- White front cover of an exhibit figure's pelvis; it hides the turning drive and bears no load.
- Positions are from the vertical turning axis and the top of the steel pelvis plate.
- A turning stem of 76 mm rises through the top.
- Back cover: meets this one 20 mm ahead of the axis, but in the top, up to 60 mm either side of the axis, at the axis itself.
- Hip tabs: outer faces 127 mm left and right, each with an M4 thread 33 mm ahead and 76 mm up.
- Inside: a bearing seat of 176 mm diameter up to 52 mm; the bearing and turning parts above it, within 83 mm of the axis, up to 87 mm; on them two screw heads up to 92 mm, which ahead of the axis stay at least 35 mm to its left; a fixed screw head 52 mm ahead and 52 mm left, up to 93 mm.
- Above: a turning drum, its underside 132 mm up at the stem and 148 mm at a radius of 115 mm.
- Thigh covers below stop 1 to 1.4 mm short of a line (sideways / up): 22/−131, 50/−89, 93/−29, 132/23, 160/52.
- Needed: six a year.

With no load and only six a year, the cover is printed in PA12 with a 3 mm wall and painted.

The top is closed, to hide the bearing, and dips toward the middle. There it still clears the fixed screw head by about 4 mm and the two turning ones by about 3 mm, and stays below the drum. A half-round notch of 41 mm radius leaves 3 mm round the turning stem. Since the joint lies on the stem's axis there, each cover can be pushed on horizontally with the stem already in place. A joint 20 mm ahead throughout would leave the back cover an opening of 72 mm for a 76 mm stem.

The lower edge takes the thigh line, and the crotch has a 5 mm floor. An apron stands 4 mm proud of the front.

Two M4 screws hold the cover, one at each tab. Their 12 mm bosses reach in to the steel, with 8.5 mm wells for the heads.

The model, in build123d:

```python
"""Pelvis front. The top of the pelvis plate is at z = 1055; the front faces -x, and y points to the figure's right."""

from functools import cache
from math import copysign, cos, hypot, pi, radians, sin, tan
from build123d import *

Y = Vector(0, 1, 0)
LEFT, RIGHT = -1, 1
SIDES = (LEFT, RIGHT)
WALL = 3
CLEAR = {2: 2.4, 3: 3.4, 4: 4.5, 5: 5.5, 6: 6.6, 8: 9, 10: 11, 12: 13}
PELVIS_ROWS = [(903, -56, 86, -95, 95, 2.6), (940, -88, 112, -130, 130, 2.6), (983, -104, 138, -155, 155, 2.6), (1025, -108, 143, -166, 166, 2.6), (1075, -108, 121, -164, 164, 2.6),
               (1105, -108, 109, -158, 158, 2.6), (1135, -108, 102, -140, 140, 2.7), (1160, -107, 95, -129, 129, 2.7), (1175, -104, 80, -114, 114, 2.7)]
GROIN = [(22, 924, 12), (50, 966, 200), (93, 1026, 200), (132, 1078, 100), (160, 1107), (200, 1140)]  # the seam of pelvis and thigh, seen from the front
PELVIS_SEAM, SADDLE, SADDLE_R, APRON = -20, 1151, 260, 4
HIP_SCREWS = ((-33, 1131), (-7, 1131))
HIP_TAB_Y = 127
STEM_D = 76


def spot(point, way):
    """A place on a face; its z points out of the work."""
    return Location(Plane(Vector(point), z_dir=way))


def across(points, y):
    """Places on the face at y, looking away from the middle plane."""
    return [spot((x, y, z), Y * copysign(1, y)) for x, z in points]


def both(points):
    """An outline from its half on the positive side of the first axis."""
    return [*points, *[(-p[0], *p[1:]) for p in reversed(points) if p[0]]]


def outline(points):
    """A face through corners (a, b) or (a, b, radius)."""
    if sum(p[0] * q[1] - q[0] * p[1] for p, q in zip(points, [*points[1:], points[0]])) < 0:
        points = points[::-1]
    runs = []
    for k, p in enumerate(points):
        a, b, c = (Vector(q[0], q[1]) for q in (points[k - 1], p, points[(k + 1) % len(points)]))
        u, v, r = (a - b).normalized(), (c - b).normalized(), p[2] if len(p) > 2 else 0
        half = radians(u.get_angle(v)) / 2
        runs.append((b + u * (r / tan(half)), b + (u + v).normalized() * (r / sin(half) - r), b + v * (r / tan(half))) if r else (b,))
    edges = []
    for run, after in zip(runs, [*runs[1:], runs[0]]):
        edges += [Edge.make_three_point_arc(*run)] if len(run) > 1 else []
        edges += [Edge.make_line(run[-1], after[0])] if (run[-1] - after[0]).length > 1e-6 else []
    return Face(Wire(edges))


def slab(plane, points, start, end):
    """The outline on that plane, drawn out along its normal."""
    return Solid.extrude(plane.offset(start) * outline(points), plane.z_dir * (end - start))


def block(x0, x1, y0, y1, z0, z1, r=0):
    return slab(Plane.XY, [(x0, y0, r), (x1, y0, r), (x1, y1, r), (x0, y1, r)], z0, z1)


def rod(a, b, d):
    return Solid.make_cylinder(d / 2, (Vector(b) - Vector(a)).length, Plane(Vector(a), z_dir=Vector(b) - Vector(a)))


def cut(*shapes):
    add(list(shapes), mode=Mode.SUBTRACT)


def keep(shape):
    add(shape, mode=Mode.INTERSECT)


def common(a, b):
    return Part((a & b).solids())


def along(place, start, end, d):
    """A cylinder on a place's own axis."""
    return rod((place * Pos(0, 0, start)).position, (place * Pos(0, 0, end)).position, d)


def screw_wells(places, size, within, reach=45, floor=3):
    """Bosses from a shell's wall to the faces that it is screwed to, each with a well for the head."""
    for p in places:
        add(common(along(p, -floor, reach, 2 * size + 4), within))
    cut(*[along(p, 0, reach + 20, 2 * size + 0.5) for p in places])
    cut(*[along(p, -floor - 1, 1, CLEAR[size]) for p in places])


def even(rows, count):
    """Rows at even steps, on curves that pass through the given ones and never overshoot them."""
    steps = [hypot(b[0] - a[0], max(abs(v - u) for u, v in zip(a[1:5], b[1:5]))) for a, b in zip(rows, rows[1:])]
    rates = [[(v - u) / h for u, v in zip(a, b)] for a, b, h in zip(rows, rows[1:], steps)]
    slopes = [rates[0], *([2 * p * q / (p + q) if p * q > 0 else 0 for p, q in zip(a, b)] for a, b in zip(rates, rates[1:])), rates[-1]]
    out = []
    for i in range(count):
        s, k = i * sum(steps) / (count - 1), 0
        while k < len(steps) - 1 and s > steps[k]:
            s, k = s - steps[k], k + 1
        t, h = s / steps[k], steps[k]
        out.append([(1 + 2 * t) * (1 - t) ** 2 * a + t * (1 - t) ** 2 * h * p + t * t * (3 - 2 * t) * b + t * t * (t - 1) * h * q for a, b, p, q in zip(rows[k], rows[k + 1], slopes[k], slopes[k + 1])])
    return out


def section(a0, a1, b0, b1, n, count=24):
    """Points round a superellipse."""
    turns = [2 * pi * k / count for k in range(count)]
    reach = [(abs(cos(t)) ** n + abs(sin(t)) ** n) ** (-1 / n) for t in turns]
    return [((a0 + a1) / 2 + (a1 - a0) / 2 * r * cos(t), (b0 + b1) / 2 + (b1 - b0) / 2 * r * sin(t)) for t, r in zip(turns, reach)]


@cache
def lofted(rows, wall, axis, count):
    place = {"z": lambda s, a, b: Vector(a, b, s), "y": lambda s, a, b: Vector(a, s, b), "x": lambda s, a, b: Vector(s, a, b)}[axis]
    grid = [[place(r[0], *p) for p in section(*r[1:])] for r in even(rows, count)]
    way, wires = place(1, 0, 0), []
    for i, ring in enumerate(grid):
        middle, normals = sum(ring, Vector()) / len(ring), []
        for k, p in enumerate(ring):
            normal = (ring[(k + 1) % len(ring)] - ring[k - 1]).cross(grid[min(i + 1, count - 1)][k] - grid[max(i - 1, 0)][k]).normalized()
            normals.append(normal if normal.dot(p - middle) > 0 else -normal)
        rise = sum(v.dot(way) for v in normals) / len(ring)
        flat = [v - way * v.dot(way) for v in normals]
        points = [p - way * (wall * rise) - f * (wall * (1 - rise * v.dot(way)) / f.dot(f)) for p, v, f in zip(ring, normals, flat)]
        wires.append(Wire([Edge.make_spline(points, periodic=True, parameters=list(range(len(ring) + 1)))]))
    return Solid.make_loft(wires)


def skin(rows, wall=0, axis="z", count=22):
    """A smooth solid through the rows; with wall, the same so much further in."""
    return lofted(tuple(rows), wall, axis, count)


def room(rows, axis="z", count=22, start=2, end=2):
    """The hollow of a skin; it runs out through both ends."""
    return skin([(rows[0][0] - start, *rows[0][1:]), *rows[1:-1], (rows[-1][0] + end, *rows[-1][1:])], WALL, axis, count)


HIP_AT = [p for s in SIDES for p in across(HIP_SCREWS, s * (HIP_TAB_Y + 3))]


def groin(gap=0):
    """All that belongs to the pelvis, seen from the front."""
    return slab(Plane.YZ, both([(p[0] + gap, p[1] - gap, *p[2:]) for p in GROIN] + [(200 + gap, 1250)]), -200, 200)


def saddle(more=0):
    return rod((-200, 0, SADDLE + SADDLE_R), (200, 0, SADDLE + SADDLE_R), 2 * (SADDLE_R + more))


@cache
def pelvis():
    apron = slab(Plane.YZ, both([(36, 983, 6), (72, 1050, 100), (100, 1172)]), -150, -30)
    with BuildPart() as p:
        add(skin(PELVIS_ROWS, count=16))
        add(common(apron, skin(PELVIS_ROWS, -APRON, count=16)))
        cut(saddle())
        cut(common(room(PELVIS_ROWS, count=16), block(-200, 200, -200, 200, GROIN[0][1] + WALL + 2, PELVIS_ROWS[-1][0] - WALL)) - saddle(WALL))
        keep(groin())
        cut(rod((0, 0, 1100), (0, 0, 1200), STEM_D + 6))
        screw_wells(HIP_AT, 4, skin(PELVIS_ROWS, 1.5, count=16))
    return p.part


with BuildPart() as p:
    add(pelvis())
    keep(block(-200, PELVIS_SEAM - 0.2, -200, 200, 800, 1200) + block(-30, -0.2, -60, 60, 1140, 1200))

result = p.part
```
